Each end of a small carrier's rear axle needs a bearing housing for the steering pivot. The pivot axis is vertical, with z = 0 at the axle beam's mid-height. The beam is a steel tube, 30 mm wide and 40 high, that arrives from the inboard side and can be cut to length. A steering fork turns ±35° round the housing; its inner faces are at z = ±29, and its web stands 25 mm outboard of the axis. At one end of the axle a steering rod, parallel to the beam, holds the fork 80 mm behind the axis and 10 mm below z = 0. Two flanged plastic bushes, bore 16, outside 18, length 12, with flanges 24 across and 1 thick, enter from top and bottom. The wheel's plane is 65 mm outboard. It brings up to 880 N upward in jolts and 1,030 N of rearward push against a kerb. Mud and spray are normal. The year's need is 120.

A length of bright square bar, 30 x 30 mm in S235, needs only a saw cut and a bore. Its width matches the beam's. Its height of 55.2 mm leaves 7.6 mm above and below the beam for fillet welds.

That height also sets the play: 58 mm between the fork's faces, less 55.2 and two 1 mm flanges, leaves 0.8 mm. The square's half diagonal is 21.2 mm, so it turns inside the web at 25 mm at any steering angle.

The jolt's moment is 880 N x 65 mm = 57 N m. The bushes' middles lie 44 mm apart, so each takes 1.3 kN. The kerb's push adds 515 N rearward to each, and turns the fork with 1,030 N x 65 mm = 67 N m. The steering rod holds that with 840 N at 80 mm, and 610 N of it adds to the jolt's load on the lower bush. That bush then takes 2.0 kN in all, which is 11 MPa.

The 18 mm bore leaves 6 mm of wall. It is reamed after welding, because the weld's heat pulls it out of round, and a 0.5 mm chamfer at each mouth leads the bushes in.

The model, in FreeCAD:

```python
"""Kingpin block."""

import FreeCAD as App
import Part
from FreeCAD import Vector

END_PLAY = 2.8
BUSH = (16, 18, 12, 24, 1)
KNUCKLE_GAP = 58


def lead_in(d, mouth, out, edge=0.5):
    """Chamfers a hole of that diameter; out points out of the mouth."""
    return Part.makeCone(d / 2 + edge, d / 2, edge, mouth, -out)


KING_BLOCK = 30

half = (KNUCKLE_GAP - END_PLAY) / 2
block = Part.makeBox(KING_BLOCK, KING_BLOCK, 2 * half, Vector(-KING_BLOCK / 2, -KING_BLOCK / 2, -half))
part = block.cut(Part.makeCylinder(BUSH[1] / 2, 2 * half, Vector(0, 0, -half)))
for out in (Vector(0, 0, 1), Vector(0, 0, -1)):
    part = part.cut(lead_in(BUSH[1], out * half, out))

result = part
Part.show(result)
```
